- Job: first link of a prosthetic finger. It encloses the motor and carries the middle joint.
- Datum: knuckle pivot; x across, y to the finger's back, z along the finger.
- Motor: 10 mm across, on y = 13.5, from z = 0.5 to 35; solder tags on its far end, at any angle; two wires run back beside it.
- Gear case: two threaded posts (M2 along y at x = ±3.7, z = 6.6) fill x = ±2.05 to ±5.5, y = 3.5 to 7, z = 4.4 to 8.6. The housing stands on the case's plate at z = 0.5.
- Worm wheel: a sector, 4 mm wide on x = 0, 8.1 mm in radius about the knuckle pivot. It stands still while the link swings 90° round it, and reaches into the link's foot: with the finger open, its rim ends 18° from +y toward +z, and the cord's eye stands on it behind y = 3.7, up to z = 4.7. Its tail stops the front of the collar when the finger is closed, against the motor's 1.15 N m.
- Middle joint: on x at y = 13.5, z = 44. Two 2 mm studs are pressed in from the sides; the fork's cheeks start at x = ±6.05. The fork must stop 8° short of straight. It closes to 102°, and the cord's 2 mm pin crosses it 5.9 mm from the joint.
- Cord: doubled, 0.9 mm, from the knuckle up the palm side, pulling 100 N; roller pin at y = 5.7, z = 35.
- Return spring: 2.8 mm across, on a 1 mm pin at y = 15.5, z = 46.8.
- Load: 314 N toward +y at z = 18.
- Width: at most 15 mm. 600 a year.

The motor fills the link, so the housing is a thin tube round it, milled from 7075-T6 and anodised black. It tapers from 13 to 11.8 mm in width. At the sides of the 10.1 mm bore this leaves 1.45 mm of wall at the root and 0.85 mm at the far end, where the load is small.

The 314 N push the link backward. Its collar has a 1.5 mm wall in front of the gear case's posts, and this wall bears on them directly. The two M2 screws keep its foot from lifting.

The cord has its own 3.5 mm channel on the palm side of the motor. It enters through a flared mouth and leaves over a lip of 3 mm radius, so it never bends over an edge. The wires have a second channel, and a recess behind the motor leaves room for the tags wherever they point.

At the joint a rounded head fits the fork. A 3.4 mm slot takes the return spring, and a heel behind the joint stops the fork at 8°.

The model, in FreeCAD:

```python
"""Motor housing."""

import math
import FreeCAD as App
import Part
from FreeCAD import Vector

X, Y, Z = Vector(1, 0, 0), Vector(0, 1, 0), Vector(0, 0, 1)


def polar(r, angle, about=(0, 0)):
    return about[0] + r * math.cos(math.radians(angle)), about[1] + r * math.sin(math.radians(angle))


OPEN_BEND = 8
MOTOR_Y = 13.5
MOTOR_D = 10
TAG_ROOM_D = 8
TAG_ROOM_H = 1.3
SEAM_Z1 = 0.5
POST_Y0 = 3.5
POST_Y1 = 7
POST_Z0 = 4.4
POST_Z1 = 8.6
CLAMP_X, CLAMP_Z = 3.7, 6.6
COLLAR_HALF, COLLAR_FRONT, COLLAR_Z, COLLAR_TOP, COLLAR_SHOULDER_R, BRIDGE_Z = 6.9, 2, 7, 9.8, 2, 2.4
COLLAR_SIDE = [(POST_Y0, SEAM_Z1), (POST_Y0, BRIDGE_Z), (2.8, BRIDGE_Z), (COLLAR_FRONT, 3.4), (COLLAR_FRONT, COLLAR_TOP, 1),
               (9.5, COLLAR_TOP, 2), (12.5, COLLAR_Z, 2), (21, COLLAR_Z), (21, SEAM_Z1)]
TUBE_ROOT, TUBE_END = (6.5, 5.8, 4.8), (5.9, 6.1, 4.2)  # half width, palm face, palm corners
COLLAR_DIMPLE, COLLAR_DIMPLE_DEPTH = (8.2, 12.6, 2.45, 4.95, 1.2), 0.2
HEAD_R, SHELF_DROP, BORE_DROP, SPRING_SLOT = 4.7, 4.3, 6.8, 1.7
LIP_R, LOOP_ROOM_Y, SPRING_FLOOR = 3, -3, -1.5
SPRING_SLOT_SIDE = [(-9, -BORE_DROP), (-5.5, -BORE_DROP), (-5.5, -5.7, LIP_R), (-5.2, -5.05), (LOOP_ROOM_Y, -5.05, 2.1),
                    (LOOP_ROOM_Y, SPRING_FLOOR), (9, SPRING_FLOOR), (9, 6), (-9, 6)]
CHANNEL_D, CHANNEL_R, TENDON_CHANNEL_ANGLE, WIRE_CHANNEL_ANGLE, WHEEL_ROOM_Z = 3.5, 4.8, -90, -44, 6
FAIRLEAD_Y, FAIRLEAD_Z, FAIRLEAD_R, FAIRLEAD_ROUND, FAIRLEAD_FLARE = MOTOR_Y - CHANNEL_R, POST_Z1 + 0.2, 2.5, 6, 25  # the trumpet mouth of the tendon's channel
FAIRLEAD_CENTRE = (CHANNEL_D / 2 + 0.02 + FAIRLEAD_ROUND, FAIRLEAD_Z + polar(FAIRLEAD_ROUND, FAIRLEAD_FLARE)[1])
ROLLER_Y = 5.7
ROLLER_DROP = 9
ROLLER_L = 4.7
EAR_R = 1.5
EAR_X = 4
EAR_FRONT = 3.8
TENDON_WAY_Y = 8
PIN_D = 1
STUD_D = 2
SPRING_ANCHOR = polar(3.4, 55)
FORK_TOP = 9
FORK_STOP_Z = 3.2  # the return spring draws this face onto the heel of the housing, which so sets the open tip
YZ = App.Rotation(Vector(1, 1, 1), 120)
XZ = App.Rotation(X, 90)


def outline(corners):
    """A face through corners (u, v), each rounded if it has a radius."""
    points, joints, edges = [Vector(c[0], c[1], 0) for c in corners], [], []
    for k, corner in enumerate(corners):
        p = points[k]
        if len(corner) < 3 or not corner[2]:
            joints.append((p, None, p))
            continue
        a, b = (points[k - 1] - p).normalize(), (points[(k + 1) % len(points)] - p).normalize()
        half = math.acos(a.dot(b)) / 2
        leg = corner[2] / math.tan(half)
        middle = p + (a + b).normalize() * (corner[2] * (1 / math.sin(half) - 1))
        joints.append((p + a * leg, middle, p + b * leg))
    for k, (start, middle, end) in enumerate(joints):
        last = joints[k - 1][2]
        if (start - last).Length > 1e-6:
            edges.append(Part.LineSegment(last, start).toShape())
        if middle is not None:
            edges.append(Part.Arc(start, middle, end).toShape())
    return Part.Face(Part.Wire(edges))


def rect(u0, u1, v0, v1, r=0, r_top=None):
    r_top = r if r_top is None else r_top
    return outline([(u0, v0, r), (u1, v0, r), (u1, v1, r_top), (u0, v1, r_top)])


def along_x(sketch, x0, x1):
    """Extrudes a sketch drawn in y and z."""
    sketch.Placement = App.Placement(X * x0, YZ)
    return sketch.extrude(X * (x1 - x0))


def along_y(sketch, y0, y1):
    """Extrudes a sketch drawn in x and z."""
    sketch.Placement = App.Placement(Y * y0, XZ)
    return sketch.extrude(Y * (y1 - y0))


def along_z(sketch, z0, z1):
    """Extrudes a sketch drawn in x and y."""
    sketch.translate(Z * z0)
    return sketch.extrude(Z * (z1 - z0))


def bore(at, way, d, depth, mouth=0):
    """A flat-ended hole, with a 45 degree chamfer if it has a mouth."""
    at = Vector(*at)
    if not mouth:
        return Part.makeCylinder(d / 2, depth, at, way)
    h = (mouth - d) / 2
    cone = Part.makeCone(mouth / 2, d / 2, h, at, way)
    return cone.fuse(Part.makeCylinder(d / 2, depth - h, at + way * h, way))


def channel(angle, end):
    return bore((*polar(CHANNEL_R, angle, (0, MOTOR_Y)), WHEEL_ROOM_Z), Z, CHANNEL_D, end - WHEEL_ROOM_Z)


def tube(half, front, r):
    return rect(-half, half, front, MOTOR_Y + half, r, half)


length = 44
joint, shelf, roller, floor = (MOTOR_Y, length), length - SHELF_DROP, length - ROLLER_DROP, length - BORE_DROP
throat, heel = polar(HEAD_R - 0.01, 205, joint), polar(FORK_STOP_Z, 90 + OPEN_BEND, joint)
head = along_x(outline([(0, 0), (25, 0), polar(10, OPEN_BEND, heel), heel, throat,
                        (throat[0] + (throat[1] - shelf) * math.tan(math.radians(25)), shelf, 1.25),
                        (7.2, shelf), (0, shelf - 9)]), -8, 8)
head = head.fuse(Part.makeCylinder(HEAD_R, 16, Vector(-8, *joint), X)).removeSplitter()

housing = along_z(tube(COLLAR_HALF, COLLAR_FRONT, 1), SEAM_Z1, 10)
housing = housing.common(along_x(outline(COLLAR_SIDE), -8, 8))
housing = housing.common(along_y(rect(-COLLAR_HALF - 0.01, COLLAR_HALF + 0.01, 0, COLLAR_TOP + 0.01, 0, COLLAR_SHOULDER_R), 0, 25))
root, end = tube(*TUBE_ROOT).OuterWire, tube(*TUBE_END).OuterWire
root.translate(Z * (COLLAR_Z - 0.5))
end.translate(Z * (roller - 3))
housing = housing.fuse(Part.makeLoft([root, end], True, True)).removeSplitter()
housing = housing.fuse(along_z(tube(*TUBE_END), roller - 3, length + FORK_TOP)).removeSplitter()
housing = housing.common(head)
ears = along_x(outline([(EAR_FRONT, roller - EAR_R, EAR_R - 0.1), (8, roller - EAR_R), (8, roller + EAR_R),
                        (EAR_FRONT, roller + EAR_R, EAR_R - 0.1)]), -EAR_X, EAR_X)
housing = housing.fuse(ears).removeSplitter()
housing = housing.cut(along_y(rect(-ROLLER_L / 2 - 0.1, ROLLER_L / 2 + 0.1, roller - 2.6, length, 1.2), 0, TENDON_WAY_Y))  # the tendon's way out
slot = along_x(outline(SPRING_SLOT_SIDE), -SPRING_SLOT, SPRING_SLOT)
slot.translate(Vector(0, *joint))
housing = housing.cut(slot)

r, top = polar(FAIRLEAD_ROUND, 180, FAIRLEAD_CENTRE)
knee = (r, top - FAIRLEAD_ROUND * math.tan(math.radians(FAIRLEAD_FLARE / 2)), FAIRLEAD_ROUND)
fairlead = outline([(0, 1), (FAIRLEAD_R, 1), (FAIRLEAD_R, FAIRLEAD_Z),
                    polar(FAIRLEAD_ROUND, 180 + FAIRLEAD_FLARE, FAIRLEAD_CENTRE), knee, (r, top), (0, top)])
fairlead.Placement = App.Placement(Y * FAIRLEAD_Y, YZ)
housing = housing.cut(fairlead.revolve(Y * FAIRLEAD_Y, Z, 360))

housing = housing.cut(along_z(rect(-6.05, 6.05, POST_Y0, POST_Y1 + 0.8, 1.2), 0, POST_Z1 + 0.2))  # posts of the gear case
housing = housing.cut(along_z(rect(-6.05, 6.05, POST_Y0, 12.3, 1.2), 0, WHEEL_ROOM_Z))  # wheel and wires
for x0, x1 in ((-6.05, -1.7), (1.7, 6.05)):
    housing = housing.cut(along_z(rect(x0, x1, 0, POST_Y1), 0, POST_Z0))
for x in (-COLLAR_HALF, COLLAR_HALF - COLLAR_DIMPLE_DEPTH):
    housing = housing.cut(along_x(rect(*COLLAR_DIMPLE), x, x + COLLAR_DIMPLE_DEPTH))

bores = [
    channel(WIRE_CHANNEL_ANGLE, floor + TAG_ROOM_H),
    bore((0, MOTOR_Y, SEAM_Z1), Z, MOTOR_D + 0.1, floor - SEAM_Z1),
    bore((0, MOTOR_Y, floor), Z, TAG_ROOM_D, TAG_ROOM_H),
    bore((TUBE_END[0], MOTOR_Y, length), -X, STUD_D, 2 * TUBE_END[0], 2.4),
    *[bore((s * CLAMP_X, COLLAR_FRONT, CLAMP_Z), Y, 2.2, POST_Y0 - COLLAR_FRONT) for s in (-1, 1)],
    channel(TENDON_CHANNEL_ANGLE, floor),
    bore((EAR_X, ROLLER_Y, roller), -X, PIN_D, 2 * EAR_X),
    *[bore((s * TUBE_END[0], MOTOR_Y + SPRING_ANCHOR[0], length + SPRING_ANCHOR[1]), X * -s, PIN_D, TUBE_END[0] + 0.1) for s in (-1, 1)],
]
for tool in bores:
    housing = housing.cut(tool)

result = housing.removeSplitter()
Part.show(result)
```
